This upper case of a bench centrifuge carries a floating drive, a latched lid and the controls, and must keep 12 ml of spilt sample off the electrics; 3,000 are needed a year. From the rotor axis at bench level (x forward, z up, mm), it stands on a base at z 22.5 with 2.9 screws at (±40, ±61, 53), and hangs a 59 motor plate, z 54 to 56.5, from radius 22 at 60, 180 and 300 degrees, between rubber isolators that washers squeeze to 5.5, with 1.7 of sway and a 10 hub on the motor's shaft, under a 116 rotor whose rim ends at z 56.5. The lid, its ceiling at z 69.5, turns on 2.5 pins at (-82.5, ±38, 58.5); a 14 wide latch turns at (70, 0, 55.35) against a 5.4 spring that lies forward from x 58.2 at z 44.5, a 6 plunger stands at (69, -18.5), a board hangs at z 45.5 with the lid switch on it, which a 4.9 peg in the lid works at (68, 45.4), and controls sit in front at y -54, 30.5 and 54, and behind at y -68 and -40.

Spills and the floating drive shape this piece. The rotor runs in a well with its floor at z 53, 3.5 mm under the rim, so a hard push lands the rotor there. The motor sits under a dome that rises to z 64.5, with a 4 mm lip round the 15 mm shaft opening. The well's floor covers about 7,700 mm², so 12 ml stands only 1.6 mm deep.

Three posts hang from the dome for the motor plate, and further bosses take the base and board screws. The deck at z 67.5 leaves 2 mm under the lid, and 1.2 mm kerbs guard the latch notch and the lid switch's hole.

ABS V0 suits a housing round electrics, and moulding forms all these bosses at once. Walls are 2.5 mm with at least 0.6 degrees of draft. Panel openings face front or rear, so one slide on each side forms them; each hinge needs a side core.

The model, in build123d:

```python
"""Body."""

from functools import cache
from math import cos, radians, sin, tan
from build123d import *

WALL, DRAFT, CORNER = 2.5, 0.6, 5
SLOPE = tan(radians(DRAFT))
SEAM = 22.5
RIB_AT = 23
CASE_SCREWS = [(x, y) for x in (-40, 40) for y in (-61, 61)]
PILLAR_TOP = 53
PILOT = 2.35
SMALL_PILOT = 1.85
BODY, LEDGE, DECK_W, DECK = 158.6, 59, 151, 67.5
WELL_R, WELL_Z = 62, 53
DOME_R, DOME_Z, DOME_HOLE, DOME_LIP = 33, 64.5, 15, 4  # keep spills from the motor
KERB = 1.2  # keeps spills out of the deck's openings
OUTLET_L, OUTLET_H = 76, 8
GUSSET_Y, POCKET_L, POCKET_W = 56, 11, 4.5
HINGE_X = -82.5
HINGE_Y = 38
HINGE_Z = 58.5
KNUCKLE_R, LUG_W, LUG_PITCH, PIN_D, HINGE_PIN_L, PIN_PLAY = 3.1, 4.5, 4.9, 2.5, 24, 0.2
PLUNGER_AT = (69, -18.5)
PLUNGER_D = 6
LATCH_X = 71.2
NOTCH_X, NOTCH_W, NOTCH_Z = 66.8, 15, 54
TAIL_W = 7
PIVOT_X = 70
PIVOT_Z = NOTCH_Z + (PIN_D + PIN_PLAY) / 2
CHEEK_T = 2.4
SPRING_Z = 44.5
SPRING_D = 5.4
SPRING_L = 13
SPRING_X = LATCH_X - SPRING_L
OVERLAY_W = 145
OVERLAY_H = 33
OVERLAY_Z = 40.5
RECESS = 0.3
KNOB_Y, LAMP_Y, START_Y, POT_TAB = -54, 30.5, 54, 7.8
PANEL_HOLES = [(KNOB_Y, 7.3), (LAMP_Y, 5.8), (START_Y, 6.3)]
SOCKET_Y, SOCKET_Z = -68, 33
ROCKER_Y, ROCKER_Z, ROCKER_CUT, ROCKER_PANEL = -40, 35, (13.7, 8.5), 1.8
MOTOR_Z = 54
PLATE_T = 2.5
MOUNT_R = 22
MOUNTS = [(MOUNT_R * cos(radians(a)), MOUNT_R * sin(radians(a))) for a in (60, 180, 300)]
POST_D = 5.8
POST_Z = 2 * MOTOR_Z + PLATE_T - (DOME_Z - WALL)  # the washers squeeze upper and lower isolators alike
BOARD_Z = 45.5
BOARD_SCREWS = [(25, -37), (25, 37), (50, -22), (50, 22)]
SWITCH_X = 68
SWITCH_Y = 27
LEVER_Y = -8.6
LEVER_L = 28
PEG_HOLE = 7
PEG_X = SWITCH_X
PEG_Y = SWITCH_Y + LEVER_Y + LEVER_L - 1
DOWN = (Align.CENTER, Align.CENTER, Align.MAX)


def front(y, z=OVERLAY_Z, out=0):
    """A place on the leaning front wall: x across it, y up, z out of it."""
    return Plane((BODY / 2, 0, SEAM), x_dir=(0, 1, 0), z_dir=(1, 0, SLOPE)).location * Pos(y, z - SEAM, out)


def rear(y, z, out=0):
    return Rot(0, 0, 180) * front(-y, z, out)


def boss(x, y, root, tip, d, draft=DRAFT):
    """A drafted upright boss or core pin, d across at its root."""
    h = abs(tip - root)
    return Solid.make_cone(d / 2, d / 2 - h * tan(radians(draft)), h, Plane((x, y, root), z_dir=(0, 0, tip - root)))


def rib(x, y, root, tip, dx, dy, draft=DRAFT):
    """A drafted upright rib or core blade, dx by dy at its root."""
    plane = Plane((x, y, root), x_dir=(1, 0, 0), z_dir=(0, 0, tip - root))
    return Solid.extrude_taper(Face.make_rect(dx, dy, plane), (0, 0, tip - root), draft)


def corner(shape, x, y):
    """The vertex of a sketch that lies nearest to x, y."""
    return shape.vertices().sort_by_distance((x, y, 0))[0]


def body_form(inset):
    """The body's outside, or with inset its hollow."""
    with BuildPart() as form:
        with BuildSketch(Plane.XY.offset(SEAM)):
            RectangleRounded(BODY - 2 * inset, BODY - 2 * inset, CORNER - inset)
        extrude(amount=LEDGE - SEAM - inset, taper=DRAFT)
        fillet(form.edges().group_by(Axis.Z)[-1], 0.6 if inset else 1.4)
        with BuildSketch(Plane.XY.offset(LEDGE - inset)):
            RectangleRounded(DECK_W - 2 * inset, DECK_W - 2 * inset, CORNER - 0.5 - inset)
        extrude(amount=DECK - LEDGE, taper=3)
        fillet(form.edges().group_by(Axis.Z)[-1], 0.6 if inset else 2)
        dome, floor, top = DOME_Z - inset, WELL_Z - inset, DECK - inset
        turns = [(DOME_R - inset, dome, 3.5 - inset), (DOME_R + 2.5 - inset, floor, 1.5 + inset), (WELL_R - 1 + inset, floor, 2.5 + inset)]
        with BuildSketch(Plane.XZ) as well:
            Polygon((0, dome), *[t[:2] for t in turns], (WELL_R + inset, top), (0, top), align=None)
            for r, z, radius in turns:
                fillet(corner(well, r, z), radius)
        revolve(axis=Axis.Z, mode=Mode.SUBTRACT)
        fillet(form.faces().sort_by(Axis.Z)[-1].inner_wires()[0].edges(), 5 - inset)
        for y in (-GUSSET_Y, GUSSET_Y):  # pockets for the lid's gussets
            add(rib(-DECK_W / 2, y, DECK, LEDGE - inset, 2 * (POCKET_L + inset), POCKET_W + 2 * inset), mode=Mode.SUBTRACT)
    return form.part


@cache
def body_hollow():
    """The room under the deck, less the bosses and ribs that hang in it."""
    under = WELL_Z - 1
    with BuildPart() as room:
        add(body_form(WALL))
        for x, y in CASE_SCREWS:
            add(boss(x, y, DECK, PILLAR_TOP, 6.4), mode=Mode.SUBTRACT)
            add(boss(x, y, PILLAR_TOP, DECK - WALL, PILOT + 0.1))
        for x, y in MOUNTS:
            add(boss(x, y, DOME_Z - WALL, POST_Z, POST_D + 0.3), mode=Mode.SUBTRACT)
            add(boss(x, y, POST_Z, DOME_Z - WALL, PILOT + 0.1))
        add(boss(*PLUNGER_AT, DECK - 1, LEDGE, PLUNGER_D + 4), mode=Mode.SUBTRACT)
        for x, y in BOARD_SCREWS:
            add(boss(x, y, under, BOARD_Z, 5.2), mode=Mode.SUBTRACT)
            add(boss(x, y, BOARD_Z, WELL_Z - 1.8, SMALL_PILOT))
        for side in (-1, 1):  # the latch pin lies over two shelves and under two cheeks; the spring's seat has two sides
            add(rib(PIVOT_X, side * (NOTCH_W + CHEEK_T - 0.6) / 2, DECK - 1, NOTCH_Z - 2, 16, CHEEK_T + 0.3), mode=Mode.SUBTRACT)
            add(rib(NOTCH_X + 6, side * (NOTCH_W + TAIL_W + 0.4) / 4, DECK - 1, NOTCH_Z - 2, 11.6, (NOTCH_W - TAIL_W - 0.4) / 2), mode=Mode.SUBTRACT)
            add(rib(SPRING_X + 1.5, side * (SPRING_D / 2 + 1), WELL_Z, SPRING_Z - 2.5, 5, 1.6), mode=Mode.SUBTRACT)
            with BuildSketch(Plane.XZ.offset(-side * (NOTCH_W / 2 - 0.4))):
                with Locations((PIVOT_X, PIVOT_Z)):
                    Circle((PIN_D + PIN_PLAY) / 2)
                    Rectangle(PIN_D + PIN_PLAY, 4, align=(Align.CENTER, Align.MAX))
            extrude(amount=-side * (CHEEK_T + 1))
        add(rib(SPRING_X - 0.85, 0, WELL_Z, SPRING_Z - 4, 1.9, 9.6), mode=Mode.SUBTRACT)
        with BuildSketch(Plane.XZ.offset(-BODY / 2 + 1.5)):  # arched air outlet
            with BuildLine():
                arc = ThreePointArc((-RIB_AT - OUTLET_L / 2, SEAM), (-RIB_AT, SEAM + OUTLET_H), (-RIB_AT + OUTLET_L / 2, SEAM))
                Line(arc @ 1, arc @ 0)
            make_face()
        extrude(amount=2, both=True)
    return room.part


def hinge_holes(d):
    return [Solid.make_cylinder(d / 2, HINGE_PIN_L + 2, Plane((HINGE_X, y - HINGE_PIN_L / 2 - 1, HINGE_Z), z_dir=(0, 1, 0))) for y in (-HINGE_Y, HINGE_Y)]


with BuildPart() as lug:
    with BuildSketch(Plane.XZ):
        with Locations((HINGE_X, HINGE_Z)):
            Circle(KNUCKLE_R)
            Polygon((-2.6, -1.5), (4.8, -13), (4.8, 0.3), (0, 0.3), align=None)
    extrude(amount=LUG_W, both=True)
    with BuildSketch(Plane((-BODY / 2 + 2, 0, HINGE_Z - 5), x_dir=(0, 0, 1), z_dir=(-1, 0, 0))):
        Trapezoid(LUG_W + 0.4, 20, 90 - DRAFT, rotation=-90)
    extrude(amount=10, taper=DRAFT, mode=Mode.INTERSECT)
with BuildPart() as body:
    add(body_form(0))
    add(body_hollow(), mode=Mode.SUBTRACT)
    with GridLocations(0, 2 * HINGE_Y, 1, 2), GridLocations(0, 2 * LUG_PITCH, 1, 2):
        add(lug.part)
    for x, y, z, high, d in ((0, 0, DOME_Z, DOME_LIP, DOME_HOLE), (PEG_X - 0.65, PEG_Y, DECK, KERB, PEG_HOLE)):  # the peg swings back as it rises
        add(boss(x, y, z, z + high, d + 3.2))
        add(boss(x, y, z + high, z - WALL, d), mode=Mode.SUBTRACT)
    add(rib(NOTCH_X + 2.4, 0, DECK - 1, DECK + KERB, 4.8 + 2 * KERB, NOTCH_W + 2 * KERB))
    add(rib(NOTCH_X + 8, 0, DECK + KERB, NOTCH_Z, 16, NOTCH_W), mode=Mode.SUBTRACT)
    with Locations((*PLUNGER_AT, DECK)):
        Cylinder(PLUNGER_D / 2 - 0.05, DECK - LEDGE, align=DOWN, mode=Mode.SUBTRACT)
    with BuildSketch(Plane(front(0))):
        RectangleRounded(OVERLAY_W + 0.6, OVERLAY_H + 0.6, 2.3)
    extrude(amount=-RECESS, mode=Mode.SUBTRACT)
    with BuildSketch(Plane(rear(ROCKER_Y, ROCKER_Z))):
        RectangleRounded(17, 12.5, 1.5)
    extrude(amount=ROCKER_PANEL - WALL, mode=Mode.SUBTRACT)
    with Locations(rear(ROCKER_Y, ROCKER_Z)):
        Box(*ROCKER_CUT, 2 * WALL + 1, mode=Mode.SUBTRACT)
    for place, d in [*[(front(y), d) for y, d in PANEL_HOLES], (front(KNOB_Y, OVERLAY_Z + POT_TAB), 3), (rear(SOCKET_Y, SOCKET_Z), 8.2)]:
        with Locations(place):
            Cylinder(d / 2, 2 * WALL + 1, mode=Mode.SUBTRACT)
    add(hinge_holes(PIN_D + PIN_PLAY), mode=Mode.SUBTRACT)

result = body.part
```
